All cables and air lines enter our bench robot through this box behind its base. Take the base's flat rear face as datum, with the centre of its opening as origin.

The base offers four M4 threads on 88 wide x 104 high, an opening 72 x 92, and one M4 thread for the main earth, 53 above centre. The box must pass the cables to that opening. At the back it carries two sheet panels side by side, each 59.5 x 138, centred 30 left and right, with M3 screws on 36 x 129. On the right, 60 from centre, sits a panel 68 x 116, centred 38 behind the datum and 6 below centre, with M3 screws on 46 x 106.

Sockets reach up to 23 mm in from the panels' outer faces, air fittings 14 mm. Two more earth leads need M4 seats beside the main one, 20 mm apart. Keep within 130 x 150 and 85 deep. Load is cable pull only. Indoors, IP40; we build 600 robots a year.

The box needs thick frames for threads at three faces and thin walls between them. A folded sheet box would need welded-in frames, so I choose an A356 sand casting on one core that is supported through the openings.

It is 122 x 142 at the base and 76 mm deep, with 4 mm walls and 1.2° draft toward the back. The right side is milled flat at 60 mm from centre and is 6 mm thick, which gives the M3 screws twelve turns of thread. The rear frame is 12 mm thick for blind threads. Its 104 x 120 opening lets hands and sockets in, and leaves a land about 9 mm wide above and below for the panel screws.

The front wall is 6 mm. Three spot-faced bosses inside it, 3 mm proud, seat the earth lugs. The middle screw goes through into the base, so the main earth does not depend on painted joints.

The part in build123d (millimetres):

```python
"""Connector box, drawn in the base's frame: x forward, y to the left, z up from the base's underside.

The brief's origin, the centre of the opening in the base's rear face, lies at (-120, 0, 77); the box reaches back from there, toward -x.
"""

import math
from collections import namedtuple
from build123d import *

WALL = 5
THIN_WALL = 4
DRAFT = math.tan(math.radians(1.2))
LEAD = 0.4
PITCHES = {2.5: 0.45, 3: 0.5, 4: 0.7, 5: 0.8, 6: 1, 10: 1.5, 12: 1, 20: 1, 28: 1, 30: 1}
CLEAR = {2.5: 2.9, 3: 3.4, 4: 4.5, 5: 5.5, 10: 11}
ZERO_PIN = 4
ZERO_DEPTH = 4
FOOT_BOLTS = 160
FOOT_SEAT = 14
EARTH_Z = 33
CHANNEL_Z = 112
SEAT_1 = 173
SEAT_RING = 14
LOOP_R = 71.5
LOOP_HOLE = 25
LOOP_ENTRY = 180
LOOP_STEP = 30
BASE_PASS_R = 72.5
BASE_FLANGE = 8
BOX_FLANGE = 6
BOX_BOLTS = (88, 104)
EARTH_Y = 94
EARTH_STUD = (-129, 0, 130)
EARTH_PITCH = 20
EARTH_BOSS = 10
SOLE_D = 177
SOLE_Z = 4.5
SOLE_PCD = 168
BOX_W, BOX_H, BOX_Z, BOX_R, BOX_FRONT, BOX_REAR = 124, 142, 77, 8, -120, -196
BOX_PASS, BOX_MOUTH, BOX_SIDE = (72, 92), (104, 120), (44, 96)  # openings: to the base, behind, beside
SIDE_AT = (-158, -60, 71)
SIDE_BOLTS = (46, 106)
REAR_Y = 30
REAR_BOLTS = (36, 129)
SKIRT_BOLT_R = 104
Unit = namedtuple("Unit", "size ratio od flange pcd bolt body depth face end bore shaft out_d out_pcd out_count out_bolt in_d in_pcd")
UNIT_25 = Unit(25, 100, 115, 9, 102, 4, 90, 27.5, 21, 33.5, 29, 35, 76, 57, 12, 4, 42, 35.5)
UNIT_BOLTS = 12
TIE_REACH = 11
SPOT = 1.5  # cast pads stand this far above their spot faces
NECK_TOP = BOX_Z + BOX_H / 2 + 1
X, Y, Z = Vector(1, 0, 0), Vector(0, 1, 0), Vector(0, 0, 1)


def facing(origin, way):
    """The plane at origin that looks along way."""
    way = Vector(way)
    return Plane(origin, x_dir=Y if abs(way.X) > 1e-6 else X, z_dir=way)


def side(y):
    """The plane of a side view, with x and z as its coordinates."""
    return Plane.XZ.offset(-y)


def station(x):
    return Plane.YZ.offset(x)


def polar(r, angle, z=0):
    return Vector(r * math.cos(math.radians(angle)), r * math.sin(math.radians(angle)), z)


def oblong(w, h, r, x=0, y=0):
    """The corner circles of a rounded rectangle."""
    return [(x + i * (w / 2 - r), y + j * (h / 2 - r), r) for i, j in ((1, -1), (1, 1), (-1, 1), (-1, -1))]


def outline(circles, inset=0):
    """Arcs on the circles, joined by their tangents, and moved inward by inset."""
    rounds = [(Vector(x, y), r - inset) for x, y, r in circles]
    runs = []
    for (a, ra), (b, rb) in zip(rounds, rounds[1:] + rounds[:1]):
        out = polar(1, math.degrees(math.atan2((b - a).Y, (b - a).X) - math.acos((ra - rb) / (b - a).length)))
        runs.append((a + out * ra, b + out * rb))
    edges = []
    for (start, end), (onward, _) in zip(runs, runs[1:] + runs[:1]):
        edges += [Edge.make_line(start, end), Edge.make_tangent_arc(end, end - start, onward)]
    return Wire(edges)


def drafted(circles, plane, start, end, inset=0, slope=DRAFT):
    """An outline drawn from plane(start) to plane(end), narrowing by the draft."""
    return Solid.make_loft([plane(start) * outline(circles, inset), plane(end) * outline(circles, inset + slope * abs(end - start))], ruled=True)


def rod(origin, way, d, length, slope=0):
    """A cylinder from origin along way; with slope, a drafted boss."""
    if slope:
        return Solid.make_cone(d / 2, d / 2 - slope * length, length, facing(origin, way))
    return Solid.make_cylinder(d / 2, length, facing(origin, way))


def revolved(points):
    """A solid about z from corners (r, z) or (r, z, fillet)."""
    with BuildPart() as body:
        with BuildSketch(Plane.XZ) as section:
            with BuildLine():
                Polyline([p[:2] for p in points], close=True)
            make_face()
            for r, z, radius in (p for p in points if len(p) == 3):
                fillet(section.vertices().sort_by_distance((r, z, 0))[0], radius)
        revolve(axis=Axis.Z)
    return body.part


Holes = namedtuple("Holes", "kind way mouths d depth through", defaults=[False])  # kind: drill, tap, ream, pocket or seat (H7)


def ring(centre, way, pcd, count, start=0):
    """Points on a bolt circle."""
    return [facing(centre, way).from_local_coords(polar(pcd / 2, start + 360 * k / count)) for k in range(count)]


def corners(centre, way, size):
    """The four points of a rectangular bolt pattern."""
    return [facing(centre, way).from_local_coords((x, y, 0)) for x, y, _ in oblong(*size, 0)]


def sunk(way, seats, d, height):
    """Counterbores or spot faces, given by their floors."""
    return Holes("pocket", way, [Vector(p) + way * height for p in seats], d, height)


def lug_seat(at, way, lead):
    """Where an earth lug lies, and the way its lead leaves."""
    return Plane(at, x_dir=lead, z_dir=way)


def earth_bosses(seats, height):
    return [rod(at.offset(SPOT).origin, -at.z_dir, EARTH_BOSS, height, -2 * DRAFT) for at in seats]


def earth_holes(seats, wall=0):
    """Threads for earth lugs: through a machined wall, or blind in spot-faced bosses."""
    way, mouths = seats[0].z_dir, [at.origin for at in seats]
    faces = {} if wall else {"lug seats": sunk(way, mouths, EARTH_BOSS + 2, SPOT + 1)}
    return faces | {"lug screws": Holes("tap", way, mouths, 4, wall or 7.5, wall > 0)}


def cutters(table):
    """The solids that a table of holes takes out of a piece."""
    out = []
    for h in table.values():
        r, past = h.d / 2, 0.3 * h.through
        points = [(0, 0), (r + LEAD, 0), (r, -LEAD)] if h.kind == "seat" else [(0, 0), (r, 0)]
        points.append((r, -h.depth - past))
        if h.kind == "tap" and not h.through:
            core = r - PITCHES[h.d] / 2
            points += [(core, -h.depth), (core, -h.depth - 2.5 * PITCHES[h.d])]
        tool = revolved(points + [(0, points[-1][1])])
        out += [facing(p, h.way) * tool for p in h.mouths]
    return out


def box_section(inset=0):
    return oblong(BOX_W - 2 * inset, BOX_H - 2 * inset, BOX_R, 0, BOX_Z)


def loop_pass(r, angle, z):
    """Two overlapping holes that let the harness out of its loop."""
    return [polar(r, angle + a, z) for a in (2, -5)]


def loop_tie(angle, z, way):
    """Where the tie next to that end of the loop stands."""
    return Rot(0, 0, angle - 1.5 * LOOP_STEP) * Plane((LOOP_R, 0, z), x_dir=-Y, z_dir=way).location


def tie_screw(at):
    return (at * Pos(TIE_REACH, 0, 0)).position


BASE_TIE = loop_tie(LOOP_ENTRY, CHANNEL_Z, Z)
BASE_HOLES = {
    "foot seats": sunk(Z, corners((0, 0, FOOT_SEAT), Z, (FOOT_BOLTS, FOOT_BOLTS)), 23, 3),
    "foot bolts": Holes("drill", -Z, corners((0, 0, 0), Z, (FOOT_BOLTS, FOOT_BOLTS)), CLEAR[10], FOOT_SEAT, True),
    "foot dowels": Holes("ream", -Z, [(FOOT_BOLTS / 2, way * 50, 0) for way in (1, -1)], 6, 8),
    "cover recess": Holes("pocket", -Z, [(0, 0, 0)], SOLE_D + 1, SOLE_Z),
    "cover screws": Holes("tap", -Z, ring(Z * SOLE_Z, Z, SOLE_PCD, 4, 45), 3, 6, True),
    "reducer seat": Holes("seat", Z, [(0, 0, SEAT_1)], UNIT_25.body, SEAT_RING, True),
    "reducer screws": Holes("tap", Z, ring((0, 0, SEAT_1), Z, UNIT_25.pcd, UNIT_BOLTS), 4, 8.5),
    "harness pass": Holes("pocket", Z, loop_pass(BASE_PASS_R, LOOP_ENTRY, CHANNEL_Z + 3), LOOP_HOLE, WALL + 3, True),
    "zeroing hole": Holes("ream", Z, [(-SKIRT_BOLT_R, 0, NECK_TOP)], ZERO_PIN, ZERO_DEPTH),
    "tie screw": Holes("tap", Z, [tie_screw(BASE_TIE)], 3, WALL, True),
    "box screws": Holes("tap", -X, corners((BOX_FRONT, 0, BOX_Z), X, BOX_BOLTS), 4, BASE_FLANGE, True),
    "earth stud": Holes("tap", -X, [(BOX_FRONT, *EARTH_STUD[1:])], 4, BASE_FLANGE, True),
    "earth screw": Holes("tap", -Y, [(0, -EARTH_Y, EARTH_Z)], 4, WALL + 1, True),
}
BOX_EARTHS = [lug_seat(Vector(EARTH_STUD) + Y * (k * EARTH_PITCH), -X, -Z) for k in (0, -1, 1)]  # from the socket, to the arm, to the rear panel
BOX_HOLES = {
    "base screws": Holes("drill", X, BASE_HOLES["box screws"].mouths, CLEAR[4], BOX_FLANGE, True),
    "base screw seats": sunk(-X, corners((BOX_FRONT - WALL, 0, BOX_Z), X, BOX_BOLTS), 9, 2),
    "earth stud": Holes("drill", X, BASE_HOLES["earth stud"].mouths, CLEAR[4], BOX_FRONT - EARTH_STUD[0] + SPOT, True),
    "lug seats": earth_holes(BOX_EARTHS)["lug seats"],
    **earth_holes(BOX_EARTHS[1:], BOX_FRONT - EARTH_STUD[0]),
    "rear panel screws": Holes("tap", -X, corners((BOX_REAR, REAR_Y, BOX_Z), X, REAR_BOLTS), 3, BOX_FLANGE),
    "battery lid screws": Holes("tap", -X, corners((BOX_REAR, -REAR_Y, BOX_Z), X, REAR_BOLTS), 3, BOX_FLANGE),
    "side panel screws": Holes("tap", -Y, corners(SIDE_AT, -Y, SIDE_BOLTS), 3, BOX_FLANGE, True),
}


def box_outside():
    return drafted(box_section(), station, BOX_FRONT, BOX_REAR)


def box_room():
    with BuildPart() as room:
        add(drafted(box_section(THIN_WALL), station, BOX_FRONT - BOX_FLANGE, BOX_REAR + 2 * BOX_FLANGE))
        split(bisect_by=side(SIDE_AT[1] + BOX_FLANGE), keep=Keep.BOTTOM)
        fillet([e for f in faces().filter_by(Axis.X) for e in f.edges()], 2)
        add(drafted(oblong(*BOX_PASS, BOX_R, 0, BOX_Z), station, BOX_FRONT, BOX_FRONT - 20, 0, 0))
        add(drafted(oblong(*BOX_MOUTH, BOX_R, 0, BOX_Z), station, BOX_REAR, BOX_REAR + 20, 0, 0))
        add(earth_bosses(BOX_EARTHS, BOX_FLANGE), mode=Mode.SUBTRACT)
    return room.part


with BuildPart() as box:
    add(box_outside())
    split(bisect_by=side(SIDE_AT[1]), keep=Keep.BOTTOM)
    add(box_room(), mode=Mode.SUBTRACT)
    with BuildSketch(facing(SIDE_AT, -Y)):
        RectangleRounded(*BOX_SIDE, BOX_R)
    extrude(amount=-2 * BOX_FLANGE, mode=Mode.SUBTRACT)
    add(cutters(BOX_HOLES), mode=Mode.SUBTRACT)

result = box.part
```
